An oil cylinder balances the weight of a robot's arm by pulling on its rod. This is its tube. Lengths are from the rear end.

- Piston: 60 mm, with a soft seal and a guide band. It travels between 4 and 257 mm.
- Oil at 150 to 200 bar acts in front of the piston, round a 40 mm rod. Behind it the room breathes outside air.
- Rear: an eye with an M68 x 2 thread, 24 mm deep, and then a lock ring 12 mm thick with the same thread.
- Front: a cylinder head with an M68 x 2 thread from 246 to 270, and behind it a 69.6 mm bore from 230 to 246. Its O-ring, at 234 to 239, must seal on this tube's outside.
- The tube carries the cylinder's whole pull from end to end.
- Damp, dusty hall; frequent strokes. 1,500 a year.

Oil acts on π/4 x (60² − 40²) = 1,571 mm², so the pull is 31.4 kN at 200 bar. I take drawn tube in S355, 70 mm outside and 60 inside, 270 long. Turning gives it the ends.

At the sealing land, where the wall is 4.75 mm, the hoop stress is 20 x 60 / 9.5 = 126 MPa. The bare end of the rear thread is worse: with the piston fully back, 150 bar acts there on a wall of 2.77 mm, which gives 15 x 60 / 5.54 = 162 MPa, under half of yield. The front thread is just as thin, but it lies on the oil's side of the O-ring, with pressure inside and outside. The pull stretches the rear thread's core by 31,400 / 547 = 57 MPa.

The rear thread runs 40 mm, enough for eye and lock ring together. At the front the thread is followed by a smooth land of 69.5 mm under the O-ring. It is larger than the thread, so the ring passes the crests without being cut.

The bore is ground for the piston's seal. Its rear part meets damp air, and only the film of oil that the piston leaves protects it.

CAD program (CadQuery, mm):

```python
"""Barrel."""

import cadquery as cq

LEAD_IN = 0.5
BARREL = (66, 336, 70)
BORE = 60
BARREL_THREAD = 24
BARREL_SCREW, LAND = 68, (69.6, 16)  # M68 x 2; bore and length of the head's sealing land
REAR_THREAD = 40

BARREL_END = [(BARREL_SCREW / 2 - 1.5, 0), (BARREL_SCREW / 2, 1.5), (BARREL_SCREW / 2, BARREL_THREAD + 2),
              (LAND[0] / 2 - 0.05, BARREL_THREAD + 5), (LAND[0] / 2 - 0.05, 43), (BARREL[2] / 2, 45)]
BARREL_REAR = [*BARREL_END[:2], (BARREL_SCREW / 2, REAR_THREAD + 3), (BARREL[2] / 2, REAR_THREAD + 6)]

length = BARREL[1] - BARREL[0]
bore = [(BORE / 2 + LEAD_IN, 0), (BORE / 2, LEAD_IN), (BORE / 2, length - LEAD_IN), (BORE / 2 + LEAD_IN, length)]

result = (
    cq.Workplane("XZ")
    .polyline([*BARREL_REAR, *((r, length - z) for r, z in BARREL_END[::-1]), *bore[::-1]])
    .close()
    .revolve(360, (0, 0, 0), (0, 1, 0))
)
```
